This pin couples a lawn aerator to a garden tractor. The owner fits and draws it by hand, often in gloves. Heights are from the top face of the upper hitch plate.

- Both hitch plates are 4 mm thick with 13.5 mm holes. The gap between them is 48 mm, so the lower plate's underside is at -56 mm.
- The tractor's drawbar lies in that gap at any height, and has a hole for a half-inch (12.7 mm) pin.
- The drawbar pulls with up to 430 N.
- The pin must not drop through, and must not jump out on rough ground. A hairpin clip of 3 mm wire is available for this.
- Wet grass, soil and fertiliser.
- One per machine, 10,000 a year.

The drawbar fixes the diameter at 12.7 mm. With a thin bar in the middle of the gap, the pin bends with 430 × 52 / 4 / 201 = 28 MPa, so plain S235 rod is ample. It is cut, chamfered, cross-drilled, bent and zinc plated.

Bending the rod makes the head, with no second piece to weld. The top turns 45° on a 19 mm centreline radius, about one diameter on the inside, and runs on for 28 mm as a handle. The bent part can't pass the 13.5 mm hole.

The straight shank is 67 mm long and ends 14 mm below the lower plate. A 3.5 mm cross hole 9 mm from the tip puts the clip just under that plate. The 1 mm chamfer helps the tip find the holes.

The model, in FreeCAD:

```python
"""Hitch pin. Tip at z = 0; the bent head keeps it from dropping through."""

import FreeCAD as App
import Part
from FreeCAD import Vector

PIN_D = 12.7
PIN_L, PIN_HEAD, PIN_ANGLE, PIN_BEND_R, PIN_CHAMFER = 67, 28, 45, 19, 1
CLIP_HOLE = 3.5
CLIP_FROM_TIP = 9

bend_start = Vector(0, 0, PIN_L)
bend_centre = Vector(0, -PIN_BEND_R, PIN_L)
bend_axis = Vector(1, 0, 0)

shank = Part.makeCylinder(PIN_D / 2, PIN_L)
section = Part.Face(Part.Wire(Part.makeCircle(PIN_D / 2, bend_start)))
bend = section.revolve(bend_centre, bend_axis, PIN_ANGLE)
head = Part.makeCylinder(PIN_D / 2, PIN_HEAD, bend_start)
head.rotate(bend_centre, bend_axis, PIN_ANGLE)

clip_hole = Part.makeCylinder(
    CLIP_HOLE / 2, 2 * PIN_D, Vector(0, -PIN_D, CLIP_FROM_TIP), Vector(0, 1, 0)
)

pin = shank.multiFuse([bend, head])
end_edges = [e for f in pin.Faces if isinstance(f.Surface, Part.Plane) for e in f.Edges]
pin = pin.makeChamfer(PIN_CHAMFER, end_edges)
pin = pin.cut(clip_hole)

result = pin
Part.show(result)
```
